This part is the latch at the tip of a 15 kV loadbreak plug. An elbow snaps onto it and is pulled off with up to 890 N while an arc burns in the bore.

Take the rim of the live aluminium sleeve as zero, outward positive. The sleeve is 30.5 mm outside. Its mouth may be machined out to 28 mm diameter, 13 mm deep.

The elbow needs a groove 29.8 mm across at +24.8 and a rounded bead 32.5 mm across at +28. Between the rim and +21.6, insulating rubber is moulded round the part at 170 °C, ending at 34 mm diameter. That rubber must not slide off with the elbow.

A 24.2 mm tube slides through the middle. At assembly it brings a foam band, 25.5 mm across when free, in from the tip. The tip must insulate. We need 20,000 a year.

The tip has to insulate, latch and survive 170 °C, so it is injection moulded in glass-filled nylon, PA6-GF30, which melts near 220 °C.

It screws into the sleeve with 12 mm of M28 x 1. A snap ring was the alternative, but unslit nylon of this size springs only about 0.17 mm a side, and slits would fill with rubber. The thread stops 1 mm short of the sleeve's floor, so the 30.5 mm rib pulls tight on the rim and keeps the rubber out. At 890 N the thread root, about 90 mm², sees 10 MPa.

Between rib and head the neck drops to 28.6 mm. Rubber fills it and is trapped endwise by the 32.5 mm head.

Side slides form thread, neck and groove. The bore is 24.5 mm at its waist and drafted both ways, so two pins can draw. It opens to 26.2 mm at the tip, which takes in the free foam band.

CAD program (build123d, mm):

```python
"""Nose piece. Latch bead for the elbow, on a neck that the rubber fills; its thread draws the rib tight onto the sleeve's rim.
Z = 0 is the thread's inner end and the tip points up, so the sleeve's rim is at Z = 12.
Stations named _AT count from a point 188 mm (CORE_L) inside the rim."""

from math import radians, tan
from build123d import *

TAP_TIP_AT = 209.6
NOSE_END_AT = 218
NOSE_AT = 176
PIN_DRAFT = 2 * tan(radians(0.6))
LEAD = 1
ROOT_R = 0.6  # small corners of mouldings
THREAD_LEAD = 0.7  # chamfer at a thread's start
CORE_L = 188
SLEEVE_D = 30.5
SLEEVE_BORE = 24.5
SPIGOT_D = 28
NOSE_L = NOSE_END_AT - NOSE_AT
NOSE_D, NOSE_LAND, NOSE_GROOVE_D, NOSE_GROOVE_AT, NOSE_BEAD_AT = 32.5, 0.4, 29.8, 212.8, 216
NOSE_NECK_D, NOSE_RIB_L, NOSE_WAIST_Z = 28.6, 3, 12
SEAL_LEAD_D, SEAL_LEAD_L = 26.2, 2  # lead-in at the tip, for the foam band


def half_section(*corners):
    """A sketch to revolve about Z, through corners (diameter, z) or (diameter, z, fillet radius)."""
    with BuildSketch(Plane.XZ) as section:
        Polygon(*[(d / 2, z) for d, z, *_ in corners], align=None)
        for d, z, radius in (c for c in corners if len(c) == 3):
            fillet(section.vertices().sort_by_distance((d / 2, z))[0], radius)
    return section.sketch


rib, head = CORE_L - NOSE_AT, TAP_TIP_AT - NOSE_AT
groove, bead = NOSE_GROOVE_AT - NOSE_AT, NOSE_BEAD_AT - NOSE_AT
land, bead_r, mouth = head + NOSE_LAND, NOSE_L - bead, NOSE_L - SEAL_LEAD_L
with BuildPart() as nose:
    revolve(half_section((0, 0), (SPIGOT_D - 2 * THREAD_LEAD, 0), (SPIGOT_D, THREAD_LEAD),
                         (SPIGOT_D, rib), (SLEEVE_D, rib), (SLEEVE_D, rib + NOSE_RIB_L),
                         (NOSE_NECK_D, rib + NOSE_RIB_L + LEAD, ROOT_R), (NOSE_NECK_D, head, ROOT_R), (NOSE_D, head),
                         (NOSE_D, land), (0, land)), Axis.Z)
    with BuildSketch(Plane.XZ):
        with BuildLine():
            crest = CenterArc((NOSE_D / 2 - bead_r, bead), bead_r, -45, 135)
            Polyline(crest @ 1, (0, NOSE_L), (0, land), (NOSE_D / 2, land))
            ThreePointArc((NOSE_D / 2, land), (NOSE_GROOVE_D / 2, groove), crest @ 0)
        make_face()
    revolve(axis=Axis.Z)
    # bore, drafted both ways from its waist
    revolve(half_section((0, 0), (SLEEVE_BORE + PIN_DRAFT * NOSE_WAIST_Z, 0), (SLEEVE_BORE, NOSE_WAIST_Z),
                         (SLEEVE_BORE + PIN_DRAFT * (mouth - NOSE_WAIST_Z), mouth), (SEAL_LEAD_D, NOSE_L), (0, NOSE_L)),
            Axis.Z, mode=Mode.SUBTRACT)

result = nose.part
```
